Part: guide strip under a plywood saw sled, two per sled, 1,000 a year. It slides in a mitre slot of the saw table and alone decides how straight the sled travels.

- Slot: 19.05 wide, 9.53 deep, in cast iron. The sled's deck rests on the table, so the strip must not touch the slot's floor.
- Deck: 12 thick, 320 deep. A 2 deep groove will be routed in its underside to the strip's outline, with a 12 mm cutter.
- Pilot holes in the groove, on its centreline at 0, 60 and 120 each way from the middle, take 3.5 x 13 pan-head screws (head 6.6 wide, 2.9 high). Screws may go 7 into the wood.

A board pushed against the sled's length stop can load one strip sideways with 100 N. Allow at most 0.4 mm of sideways swing per 1,000 mm of length. Dusty shop, humidity changes with the season.

Swing is side play divided by length. At 18.95 mm wide the strip has 0.10 mm of play, and a length of 270 mm, 258 of it straight, brings that to 0.39 mm per metre.

Hardwood would swell by more than the play in a damp season. Acetal takes up little water, slides on iron without oil and can be scraped where a slot is tight. It is routed from sheet.

Thickness is 10.5 mm: 2 in the deck's groove and 8.5 below, which clears the slot's floor by 1 mm. The groove's walls take the 100 N at 100/(270 x 2) = 0.2 MPa, so the screws only hold the strip up. The ends have 6 mm corners, which match the groove's cutter and lead into the slot.

Screw heads sit in 7.5 mm recesses, 4.5 deep. That leaves 6 mm under the head and 7 mm of screw in the wood.

The model, in CadQuery:

```python
"""Runner."""

import cadquery as cq

CLEAR = {3: 3.4, 3.5: 3.9, 4: 4.3, 5: 5.5, 6: 6.6}
RUNNER_L, RUNNER_W, RUNNER_H, RUNNER_R = 270, 18.95, 8.5, 6  # for 3/4 x 3/8 inch mitre slots
GROOVE_DEPTH = 2  # the runners are let into grooves that are routed in one set-up with kerf and dowel holes
RUNNER_T = RUNNER_H + GROOVE_DEPTH
RUNNER_SCREW = 3.5
RUNNER_RECESS, RUNNER_SEAT = 7.5, 4.5
RUNNER_SCREW_X = (-120, -60, 0, 60, 120)

runner = (
    cq.Workplane("XY")
    .box(RUNNER_L, RUNNER_W, RUNNER_T, centered=(True, True, False))
    .edges("|Z")
    .fillet(RUNNER_R)
    .faces("<Z")
    .workplane(origin=(0, 0, 0))
    .pushPoints([(x, 0) for x in RUNNER_SCREW_X])
    .cboreHole(CLEAR[RUNNER_SCREW], RUNNER_RECESS, RUNNER_SEAT)
)

result = runner
```
